Twenty times a year, a hollow rubber tyre of 76 x 32 mm has to be held on the axle end of a small inspection car. The tyre is made for a 40 mm seat; its beads are 3 mm wide, and their outer faces are 27 mm apart. With the wheel's middle as datum, the axle end is a hexagon 7 mm across flats from 2.5 to 10.5 mm outboard, with a 2.1 mm pilot hole in its end. Inboard of it a fixed boss, 15 mm across, reaches 1 mm past the middle, and its 13 mm flange 2.2 mm. The wheel passes 0.3 N m and takes 40 N on the tread from any side, often wet. It must come off with a screwdriver.

The tyre needs two round seats and a grip that water can't defeat; the axle needs a socket close to the wheel's middle. I sinter the rim in PA12 standing on its axis, so that the seats come out round.

The band is 1.8 mm thick with 40 mm seats. Each bead lies between an outer flange of 44.6 mm and an inner ridge 0.9 mm high. Twenty-four small ribs under each bead key the wet rubber.

A 1.8 mm web starts 3 mm outboard, which clears the fixed boss. Six spokes, 3.2 mm wide, stiffen it against side blows, with 6 mm holes between them.

The 12 mm hub has a socket 7.2 mm across flats and 8 mm deep, with a conical mouth. Its floor is 2.5 mm thick, and one 2.6 mm screw through it clamps the rim on the axle's tip. The screw's head sits in a recess 1.5 mm deep.

The model, in CadQuery:

```python
"""Rim."""

import math

import cadquery as cq

BEAD_D = 40
BEAD_W = 27
HEX_AF = 7
HEX_FROM = 2.5
HEX_TO = 10.5
HUB_FLOOR, HUB_END, RIM_WEB, SPOKES, BEAD_RIBS = 2.5, 14.5, (3, 4.8), 6, 24
SCREW_CLEAR = 2.9
SIDES = (-1, 1)


def turned(profile):
    """A profile of (radius, height), revolved about the Z axis."""
    return cq.Workplane("XZ").polyline(profile).close().revolve(360, (0, 0, 0), (0, 1, 0))


# z points outboard
seat, lip, socket, floor = BEAD_D / 2, BEAD_W / 2, HEX_FROM, HEX_TO
half = [(seat, lip - 5), (seat + 0.9, lip - 4), (seat + 0.9, lip - 3.3), (seat, lip - 3.1), (seat, lip), (seat + 2.3, lip), (seat + 2.3, lip + 1.2),
        (seat + 1.7, lip + 1.8), (seat - 1, lip + 1.8), (seat - 1.8, lip + 1)]
rim = turned(half + [(r, -z) for r, z in reversed(half)])

for s in SIDES:
    # ribs that key the wet tyre's beads
    ribs = (
        cq.Workplane("XY", origin=(0, 0, s * (lip - 1.5)))
        .polarArray(seat - 0.2, 0, 360, BEAD_RIBS)
        .polygon(4, 0.8 * 2**0.5)
        .extrude(3.4 / 2, both=True)
    )
    rim = rim.union(ribs)

hub = turned([(0, socket), (6, socket), (6, HUB_END - 1), (5.2, HUB_END), (0, HUB_END)])
web = (
    cq.Workplane("XY", origin=(0, 0, RIM_WEB[0]))
    .circle(seat - 1)
    .circle(5)
    .extrude(RIM_WEB[1] - RIM_WEB[0])
)
rim = rim.union(hub).union(web)

spoke = (
    cq.Workplane("XZ")
    .polyline([(5, RIM_WEB[0]), (seat - 1, RIM_WEB[0]), (seat - 1, lip - 0.5), (15.5, lip - 2), (5, lip - 1)])
    .close()
    .extrude(1.6, both=True)
)
for k in range(SPOKES):
    rim = rim.union(spoke.rotate((0, 0, 0), (0, 0, 1), 360 * k / SPOKES))

windows = (
    cq.Workplane("XY")
    .polarArray(13, 180 / SPOKES, 360, SPOKES)
    .circle(3)
    .extrude(BEAD_W / 2, both=True)
)
hexagon = (
    cq.Workplane("XY", origin=(0, 0, socket))
    .polygon(6, (HEX_AF + 0.2) / math.cos(math.pi / 6))
    .extrude(floor - socket)
)
lead_in = turned([(0, socket), (4.7, socket), (3.5, socket + 1.2), (0, socket + 1.2)])
screw = cq.Workplane("XY", origin=(0, 0, floor)).circle(SCREW_CLEAR / 2).extrude(HUB_END - floor)
head = (
    cq.Workplane("XY", origin=(0, 0, floor + HUB_FLOOR))
    .circle(7 / 2)
    .extrude(HUB_END - floor - HUB_FLOOR)
)
rim = rim.cut(windows).cut(hexagon).cut(lead_in).cut(screw).cut(head)

result = rim
```
